The filter basket of a pool robot is lifted out by this part, which also roofs the basket's inlet chute and looks after the flap in it. Worst load: a clogged basket still full of water, 40 N.

Datum: floor midway between the axles; x right, y forward, z up, mm.

The polypropylene chute is 172 wide outside, with 2.2 walls. It runs from the basket's front wall at y 76 to y 118; its floor's top is at z 201.2 and its rim at z 243.6, 2.4 below the basket's own rim. Above that floor the basket's front wall, also 2.2 thick, is open to the chute within x ±83.8, and above z 243.6 within x ±86; beyond, it stands to z 246. The flap's pins, 3 thick, lie in open-topped saddles at y 112.6, z 205.2, out to x ±82.6. Keep them in. The flap, 1.6 thick and shut on the floor, swings up and must stop at 70°.

Above z 246, stay between y 78 and 120, within x ±90, and below z 262, for the lid. We need 30,000 a year, for wet use.

Three jobs in one piece save parts: roof, grip and keeper of the flap. Since the basket is polypropylene, this is too, moulded and then welded on.

A plate 2.4 mm thick lies on the chute's rim and ends flush with the basket's. A hollow bar, 166 by 24 mm, rises 9 mm above it and stiffens it. Fingers hook under the plate's rear edge, where the chute is 42 mm deep. With 40 N spread over the 172 mm span, the section sees about 2 MPa.

Two legs reach down from the plate and end 0.6 mm above the flap's pins, so the pins turn freely but can't leave their saddles. In the middle an 8 mm wide tab hangs to z 223. The flap's upper face meets it 20 mm from the pivot, at 70°.

The model, in build123d:

```python
"""Basket handle. Shuts the chute, keeps the flap's pins in their saddles and stops the flap."""

import math
from build123d import *

DRAFT, LEAST_DRAFT = 1.0, 0.55
BASKET_Y = (-86, 76)
BASKET_Z = (42, 246)
BASKET_WALL = 2.2
CHUTE = (86, 118)
CHUTE_Z = 199
FLAP_PIVOT = (112.6, 205.2)
FLAP_HALF = 79.6
FLAP_OPEN = 70


def point(axis, u, v, w):
    return Vector(*{"x": (w, u, v), "y": (u, w, v), "z": (u, v, w)}[axis])


def polar(r, degrees, centre=(0, 0)):
    return centre[0] + r * math.cos(math.radians(degrees)), centre[1] + r * math.sin(math.radians(degrees))


def lean(depth, draft=DRAFT):
    """How far a drafted face moves over that depth."""
    return abs(depth) * math.tan(math.radians(draft))


def rect(u0, u1, v0, v1, r=0):
    return [(u0, v0, r), (u1, v0, r), (u1, v1, r), (u0, v1, r)]


def legs(corners):
    """Each corner with its radius and the ways to its two neighbours."""
    spots = [Vector(*c[:2]) for c in corners]
    return [(p, c[2] if len(c) > 2 else 0, (spots[k - 1] - p).normalized(), (spots[(k + 1) % len(spots)] - p).normalized()) for k, (p, c) in enumerate(zip(spots, corners))]


def inset(corners, by):
    """The outline moved inward, with its radii."""
    sense = math.copysign(1, sum(a[0] * b[1] - b[0] * a[1] for a, b in zip(corners, [*corners[1:], corners[0]])))
    moved = []
    for p, r, back, on in legs(corners):
        n0, n1 = Vector(back.Y, -back.X) * sense, Vector(-on.Y, on.X) * sense
        q = p + (n0 + n1) * (by / (1 + n0.dot(n1)))
        moved.append((q.X, q.Y, r and max(r - by * math.copysign(1, on.cross(back).Z * sense), 0.2)))
    return moved


def outline(corners, w=0, axis="z"):
    runs = []
    for p, r, back, on in legs(corners):
        half = math.radians(back.get_angle(on)) / 2
        run = [p + back * (r / math.tan(half)), p + (back + on).normalized() * (r / math.sin(half) - r), p + on * (r / math.tan(half))] if r else [p]
        runs.append([point(axis, q.X, q.Y, w) for q in run])
    edges = []
    for run, after in zip(runs, [*runs[1:], runs[0]]):
        if len(run) == 3:
            edges.append(Edge.make_three_point_arc(*run))
        edges.append(Edge.make_line(run[-1], after[0]))
    return Wire(edges)


def prism(corners, w0, w1, draft=DRAFT, axis="z"):
    """The outline extruded from w0 to w1, narrowing by the draft."""
    if not draft:
        return Solid.extrude(Face(outline(corners, w0, axis)), point(axis, 0, 0, w1 - w0))
    return Solid.make_loft([outline(corners, w0, axis), outline(inset(corners, lean(w1 - w0, draft)), w1, axis)], ruled=True)


def both(shape):
    """The shape and its mirror image on the left."""
    return [shape, shape.mirror(Plane.YZ)]


def cut(*tools):
    add(list(tools), mode=Mode.SUBTRACT)


(half, front), top, (pivot_y, pivot_z) = CHUTE, BASKET_Z[1], FLAP_PIVOT
bar = rect(-half + 3, half - 3, 91, front - 3, 4)
stop_y, stop_z = polar(CHUTE_Z + BASKET_WALL + 1.6 - pivot_z, 90 - FLAP_OPEN, polar(20, 180 - FLAP_OPEN, FLAP_PIVOT))
with BuildPart() as handle:
    add([prism(rect(-half + 0.1, half - 0.1, BASKET_Y[1] - BASKET_WALL, front, 1), top - 2.4, top), prism(bar, top - 1, top + 9, 3)])
    fillet(handle.edges().group_by(Axis.Z)[-1], 2)
    cut(prism(inset(bar, 2.2), top - 2.4, top + 6.8, 3))
    add(both(prism(rect(FLAP_HALF + 1.3, half - BASKET_WALL - 0.4, pivot_y - 2.6, pivot_y + 2.6), top - 1, pivot_z + 2.1, LEAST_DRAFT)))
    add(prism(rect(-4, 4, stop_y, stop_y + 1.6), stop_z, top + 7.5, -LEAST_DRAFT))

result = handle.part
```
